Two of these uprights stand on the head of a bed's lifting column and carry the axis about which the top tilts lengthwise, so 240 are needed a year. Taking that axis as datum, the steel head plate's top lies 82 mm below; the axis runs in a bush of 23 mm outside diameter with a 15 mm barrel and a flange on the outer face, one upright has an angle sensor on its inner face, fixed at two points 19 mm either side of the axis, and two 3 mm sensor leads pass through the other, 64 mm below the axis. In the worst case, a patient sitting on the end of the bed, one upright takes 15 kN up or down together with 6 kN along the bed.

The two bushes must share one axis, which welding would spoil. Each cheek is therefore laser cut, welded to the head plate, and only then reamed to 23 mm in line with its partner.

S355 plate of 15 mm matches the bush's barrel. A boss of 50 mm surrounds the bore, and the flanks run off tangent to a foot 70 mm wide, because the 6 kN along the bed bends the upright most near its foot.

Level with the axis, bore and two M4 threads leave 19 mm of width: 15,000 / (19 × 15) = 53 MPa.

The lead slot is 28 × 16 mm, with room for a rubber edge trim. It leaves about 38 mm of the width, stressed to about 65 MPa by pull and bending together, and 10 mm of plate below it for the weld. Both cheeks are cut alike, so there is only one piece to stock.

The part in OpenSCAD (millimetres):

```openscad
// Cheek.

$fn = 96;

LIFT = 250;
PIVOT_Z = 690;  // pitch and roll axes cross here at mid lift
LIFT_STOP = LIFT / 2 + 2;  // the hard stops lie just past the limit switches
LEG_Z = 55;
COLUMN_PLATE_T = 10;
COLUMN_Z = LEG_Z + COLUMN_PLATE_T;
OUTER_L = 401;
BUFFER_T = 3;
OUTER_Z = COLUMN_Z + BUFFER_T + LIFT_STOP;
HEAD_T = 12;
HEAD_Z = OUTER_Z + OUTER_L;
PLATE_T = 15;
BOSS_R = 25;
CHEEK_BASE = 35;
CABLE_SLOT_Z = 626;
CABLE_SLOT_L = 28;
CABLE_SLOT_W = 16;
BUSH_D = 23;
SENSOR_SCREW_D = 4;
SENSOR_SCREW_R = 19;
SIDES = [-1, 1];
eps = 0.01;

// A boss round the origin, with flanks that run off tangent to two points.
module lug(radius, left, right) {
    hull() {
        circle(radius);
        polygon([[0, 0], left, right]);
    }
}

module slot(length, width) {
    hull()
        for (s = SIDES)
            translate([s * (length - width) / 2, 0])
                circle(d = width);
}

module drill(d) {
    translate([0, 0, -eps])
        cylinder(d = d, h = PLATE_T + 2 * eps);
}

module sensor_seat() {
    drill(BUSH_D);
    for (s = SIDES)
        translate([s * SENSOR_SCREW_R, 0, 0])
            drill(SENSOR_SCREW_D);
}

foot = HEAD_Z + HEAD_T - PIVOT_Z;

module cheek() {
    difference() {
        linear_extrude(PLATE_T)
            difference() {
                lug(BOSS_R, [-CHEEK_BASE, foot], [CHEEK_BASE, foot]);
                translate([0, CABLE_SLOT_Z - PIVOT_Z])
                    slot(CABLE_SLOT_L, CABLE_SLOT_W);
            }
        sensor_seat();
    }
}

cheek();
```
